The vertical slide of a benchtop robot needs a mounting face for its glue valve, and for other tools that users may fit later.

Heights are from the slide's centre, widths from its middle.

- The slide has M5 threads, 9 deep, at ±47.5, heights 30 and -6. Its front face ends at height -43.
- The valve's holder is 6 thick, with 4.5 mm holes at ±13.5, height -78. The valve's axis lies 27 ahead of the mounting face.
- The glue tip ends at height -223; keep the part above -170.
- A fixed cover lies 2 mm behind the slide's front face, so nothing may stand out at the back.
- Tools weigh up to 2 kg. Longer ones need the part mounted up to about 70 mm higher.
- The tip should give way by less than 0.02 mm under the tool's weight.
- 500 a year, for a dry workshop.

A flat plate keeps its back clear of the cover and gives users a plain face. It is 6061-T6, 110 x 204 x 10 mm, laser-cut oversize, drilled, then milled round the edge.

Four rows of counterbored M5 holes lie 36 mm apart, the slide's own pitch. The valve uses the top two rows. Using the lower ones lifts the plate by 36 or 72 mm for longer tools. The heads sink 0.5 mm below the face.

The holder's M4 threads go through the full 10 mm, 35 mm below the slide's edge. A 2 kg tool, 20 N at 32 mm from the plate's mid-plane, bends that stretch by 640 x 35 / (69,000 x 9,170) = 0.000035 rad. At the tip, 145 mm lower, that is 0.005 mm. The plate ends at height -158, above the limit.

CAD program (build123d, mm):

```python
"""Tool plate.

The origin is the middle of its back, 56 below the slide's centre when the top two rows are used. X runs across, Y up, Z toward the front.
tool_z and valve_screw_z are heights above the bench, of the origin and of the holder's screws.
"""

import math
from typing import NamedTuple
from build123d import *

UP = Vector(0, 0, 1)
DOWN = -UP
BOTH = (-1, 1)
STANDING = (Align.CENTER, Align.CENTER, Align.MIN)
CUT = Mode.SUBTRACT
PITCH = {3: 0.5, 4: 0.7, 5: 0.8, 6: 1.0, 8: 1.25, 10: 1.5, 12: 1.75}
CLEARANCE = {3: 3.4, 4: 4.5, 5: 5.5, 6: 6.6, 8: 9.0, 10: 11.0}
COUNTERBORE = {3: 6.5, 4: 8.0, 5: 9.5, 6: 11.0}
DRILL_POINT = 118


class Holes(NamedTuple):
    """A pattern of like holes: their mouths, and the way into the metal."""
    at: list
    way: Vector
    d: float
    depth: float
    blind: bool = False
    thread: float = 0
    thread_depth: float = 0
    pitch: float = 0
    bore: float = 0
    bore_depth: float = 0
    sink: float = 0
    reamed: bool = False
    flat: bool = False
    stretch: Vector = None  # a slot: from the centre of one end to that of the other


def drilled(d, at, way, depth, **more):
    return Holes([Vector(p) for p in at], way, d, depth, **more)


def bored(m, at, way, depth, under_head):
    return drilled(CLEARANCE[m], at, way, depth, bore=COUNTERBORE[m], bore_depth=depth - under_head)


def tapped(m, at, way, length, blind=True, pitch=None):
    pitch = pitch or PITCH[m]
    return drilled(round(m - pitch, 1), at, way, length + 3 * pitch * blind, blind=blind, thread=m, thread_depth=length, pitch=pitch)


def slot_of(h, at):
    """The mouth of a slot."""
    with BuildSketch(Plane(at, h.stretch, h.way)) as mouth:
        SlotCenterToCenter(h.stretch.length, h.d)
    return mouth.sketch


def point_of(d):
    """Length of a twist drill's point."""
    return d / 2 / math.tan(math.radians(DRILL_POINT / 2))


def drill(*patterns):
    """Cuts the patterns from the part being built."""
    for h in patterns:
        if h.stretch:
            for p in h.at:
                extrude(slot_of(h, p), h.depth, dir=h.way, mode=CUT)
            continue
        mouths = [Plane(p, z_dir=h.way) for p in h.at]
        with Locations(*mouths):
            if h.blind or not h.thread:
                Cylinder(h.d / 2, h.depth, align=STANDING, mode=CUT)
            if h.thread:
                Cylinder(h.thread / 2, h.thread_depth, align=STANDING, mode=CUT)
            if h.bore:
                Cylinder(h.bore / 2, h.bore_depth, align=STANDING, mode=CUT)
            if h.sink:
                Cone(h.sink / 2, h.d / 2, (h.sink - h.d) / 2, align=STANDING, mode=CUT)
        if h.blind and not h.flat:
            with Locations(*[m.offset(h.depth) for m in mouths]):
                Cone(h.d / 2, 0, point_of(h.d), align=STANDING, mode=CUT)


def outline(points, *voids, plane=Plane.XY):
    """A polygon less its voids; a third number rounds that corner."""
    with BuildSketch(plane) as sketch:
        for loop, mode in [(points, Mode.ADD), *[(v, CUT) for v in voids]]:
            with BuildSketch(mode=Mode.PRIVATE) as face:
                Polygon(*[p[:2] for p in anticlockwise(loop)], align=None)
                for radius in {p[2] for p in loop if len(p) > 2}:
                    corners = [Vector(p[:2]) for p in loop if p[2:] == (radius,)]
                    fillet([v for v in face.vertices() if any((Vector(v) - c).length < 1e-4 for c in corners)], radius)
            add(face.sketch, mode=mode)
    return sketch.sketch


def anticlockwise(loop):
    area = sum(p[0] * q[1] - q[0] * p[1] for p, q in zip(loop, loop[1:] + loop[:1]))
    return loop if area > 0 else loop[::-1]


def oblong(u0, u1, v0, v1, radius=0):
    return [(u, v, radius) if radius else (u, v) for u, v in ((u0, v0), (u1, v0), (u1, v1), (u0, v1))]


tool_size, tool_t, tool_z, tool_rows, tool_screw_x = (110, 204), 10, 410, [86 - 36 * k for k in range(4)], 47.5
valve_screw_x, valve_screw_z = 13.5, 388
tool_holes = {
    "slide": bored(5, [(s * tool_screw_x, z, tool_t) for z in tool_rows for s in BOTH], DOWN, tool_t, 4.5),
    "bracket": tapped(4, [(s * valve_screw_x, valve_screw_z - tool_z, tool_t) for s in BOTH], DOWN, tool_t, False),
}


def tool_plate_blank():
    return outline(oblong(-tool_size[0] / 2, tool_size[0] / 2, -tool_size[1] / 2, tool_size[1] / 2, 1))


with BuildPart() as plate:
    extrude(tool_plate_blank(), tool_t)
    drill(*tool_holes.values())

result = plate.part
```
